Two 12 V battery blocks stand side by side in a tracked carrier and must not lift when it jolts. The same piece carries two fuses.

- Datum: the middle of the 20 mm gap between the blocks, on their flat tops.
- Two M8 tie rods come up through the gap, 90 mm to each side of the middle.
- The blocks are 171 mm wide and weigh 32 kg each. Upward jolts reach 5 g, 3.1 kN in all.
- The terminals, 20 mm across, stand 95.5 mm across and 135 mm along from the middle, and must stay clear.
- Main fuse: case 30 × 90 mm, two M4 screws 104 mm apart. Charging fuse: case 18 × 36 mm, two M4 screws 52 mm apart. Their feet are 5 mm thick and the screws 10 mm long.
- 150 a year, in damp air with some battery gas.

A flat plate across the gap holds both blocks with the two rods. It is 240 × 220 mm and 8 mm thick, laser-cut from S235 and powder-coated, and laps 110 mm onto each block.

The width comes from the blocks. A jolt lifts each one at its middle, 95.5 mm from the rods' line, and the plate reaches 120 mm. A bar 64 mm wide would carry the fuses but reach only 32 mm: 1.57 kN on the remaining 63.5 mm would tip the block's outer side up with 100 N m.

The fuses' cases, 30 and 18 mm wide, lie side by side with 8 mm between them. Both sit between the tie nuts, so a spanner reaches the nuts.

Between rods 180 mm apart, 3.1 kN spread along the plate bends it by about 55 N m. At 8 mm thickness this is only some 21 MPa. The blocks also bend it across the rods' line, by 150 N m, and this sets the thickness. Even if only 60 mm of its length at each rod carries this, less the 9 mm hole, that is some 140 MPa; 6 mm would reach 245 and yield. The thickness also gives the fuses' M4 screws a thread in the plate itself, which matters because no nut can go on above a battery. The ends stop 15 mm short of the terminals.

The plate's ends run straight past the terminals, 15 mm away, where the corners of a bar 64 mm wide would keep some 60 mm. It can also bridge two terminals while it is handled. So all four need insulating caps before it goes on or comes off, and insulating boots over their cable lugs in use.

The part in build123d (millimetres):

```python
"""Battery clamp."""

from build123d import *

CUT = Mode.SUBTRACT
CLEAR = {3: 3.4, 4: 4.5, 5: 5.5, 6: 6.6, 8: 9, 10: 11, 12: 13.5, 16: 17.5, 24: 26}
TIE_Y = (-90, 90)
CLAMP = (240, 220, 8)  # reaches past the batteries' middles, 95.5 from the rods' line
FUSE_AT = (14, 0)
FUSE_HOLES = [(0, -52), (0, 52)]
CHARGE_FUSE_AT = (-18, 0)
CHARGE_FUSE_HOLES = [(0, -26), (0, 26)]


def holes(d, places):
    """Round holes in the open sketch."""
    with Locations(*places):
        Circle(d / 2, mode=CUT)


def about(at, places):
    return [(at[0] + x, at[1] + y) for x, y in places]


FUSE_SCREWS = about(FUSE_AT, FUSE_HOLES) + about(CHARGE_FUSE_AT, CHARGE_FUSE_HOLES)

with BuildPart() as clamp:
    with BuildSketch():
        RectangleRounded(*CLAMP[:2], 8)
        holes(CLEAR[8], [(0, y) for y in TIE_Y])
        holes(4, FUSE_SCREWS)
    extrude(amount=CLAMP[2])

result = clamp.part
```
